- A person lifts a removable stacker of microplates off a carousel by this plate, which also closes the stacker's upper end.
- The ledges have no front lip, so the stacker must hang upright from the hand.
- Datum: middle of the stacker's front face, at its foot; depths run backwards.
- Two side walls: inner faces 88.4 mm apart, 110 deep, 532 high; 3.4 mm holes 16 and 94 back, 528 up.
- Back strip: 123 back, 532 high; 3.4 mm holes 9 either side of centre, 528 up.
- Ware on the top level stands 428 up, is up to 60 high and has its centre 59 back.
- Nine stackers share the circle, 40° each, with their fronts 241 from the axis. The hood's lintel is 617 up.
- Yearly need: 1,350.
- Loaded stacker: 50 N at most. It is sterilised in dry heat at 180 °C.

Lifting by hand and 180 °C call for a metal plate with a grip in it: 8 mm 6061-T6, milled. The hand opening is 64 mm deep and 72 mm wide, and a 20 mm bar down its middle, from front to back, parts it into two round-ended slots. It reaches from 23 to 87 mm behind the front, around the ware's centre at 59 mm. Without the middle bar the hand could only hold a bar beside the opening. The middle of the front bar is 47 mm ahead of the ware's centre; with the weight halfway up, 524 - 266 = 258 mm below the plate, the stacker would lean atan(47 / 258) = 10°. Held by the rear bar it would lean as far the other way, and plates could slide out at the front. Instead, three fingers pass through a 26 mm slot and hold the middle bar, whose own middle is 55 mm back. That is 4 mm ahead of the ware's centre, so the stacker leans only atan(4 / 258) = 0.9°, with its front up. The slots' edges are rounded 2 mm for the hand. Below the plate, fingers have 524 - 488 = 36 mm above the tallest ware.

Strength does not set the thickness. If all 50 N hung from the middle of the 23 mm bar in front of the opening, the stress would be 50 x 88.4 / 4 / (23 x 8² / 6) = 4.5 MPa. In the middle bar, 64 mm long and counted as only 16 mm wide for its rounded edges, it is 50 x 64 / 4 / (16 x 8² / 6) = 4.7 MPa. The M3 threads in the edges need the 8 mm, which leaves 2.5 mm above and below them.

The rear corners are cut back, from 88.4 to 64 mm wide. At 118 mm from the axis the stacker's 40° share is only 85.9 mm wide, and square corners would run into the neighbours.

The model, in OpenSCAD:

```openscad
// Stacker top. The origin is the middle of its front edge, on the underside,
// 524 mm above the stacker's foot; x points forwards, so depths are negative.

$fn = 96;

STACKER_D = 123;
STACKER_W = 88.4;
END_T = 8;
WALL_D = 110;
LEDGE_X = -55;
WALL_SCREWS = [-16, -94];  // x
BACK_SCREWS = [-9, 9];  // y, two at each end keep the stacker square
END_REAR_W = 64;
GRIP = [64, 72];  // hand opening in the top
BAR_W = 20;  // left down its middle, to carry the stacker by
SLOT_W = (GRIP[1] - BAR_W) / 2;  // for the fingers, on either side of the bar
SLOT_EDGE_R = 2;
THREAD_PITCH = [[2, 0.4], [3, 0.5], [4, 0.7], [5, 0.8], [6, 1]];
eps = 0.01;

// Hole from the origin along +z, open at the origin.
module drill(d, depth) {
    translate([0, 0, -eps])
        cylinder(d = d, h = depth + eps);
}

module tap(m, depth) {
    pitch = lookup(m, THREAD_PITCH);
    drill(m, depth);
    drill(m - pitch, depth + 3 * pitch);
}

module end_plate() {
    w = STACKER_W / 2;
    rear = END_REAR_W / 2;
    difference() {
        linear_extrude(END_T)
            polygon([
                [0, -w], [0, w], [-WALL_D, w],
                [-STACKER_D, rear], [-STACKER_D, -rear], [-WALL_D, -w]
            ]);
        for (side = [-1, 1], x = WALL_SCREWS)
            translate([x, side * w, END_T / 2])
                rotate([side * 90, 0, 0])
                    tap(3, 8);
        for (y = BACK_SCREWS)
            translate([-STACKER_D, y, END_T / 2])
                rotate([0, 90, 0])
                    tap(3, 5);
    }
}

// Half of a finger slot's cross-section, from its middle outward; it widens at both faces.
module slot_section() {
    w = SLOT_W / 2 + SLOT_EDGE_R;
    difference() {
        translate([0, -eps])
            square([w, END_T + 2 * eps]);
        translate([w, SLOT_EDGE_R])
            offset(r = SLOT_EDGE_R)
                square([SLOT_EDGE_R, END_T - 2 * SLOT_EDGE_R]);
    }
}

// Finger slot along x, with round ends; each turn makes one side and one end.
module finger_slot() {
    straight = GRIP[0] - SLOT_W;
    for (turn = [0, 180])
        rotate([0, 0, turn]) {
            translate([-straight / 2, 0, 0])
                rotate([90, 0, 90])
                    linear_extrude(straight)
                        slot_section();
            translate([straight / 2, 0, 0])
                rotate([0, 0, -90])
                    rotate_extrude(angle = 180)
                        slot_section();
        }
}

difference() {
    end_plate();
    for (side = [-1, 1])
        translate([LEDGE_X, side * (BAR_W + SLOT_W) / 2, 0])
            finger_slot();
}
```
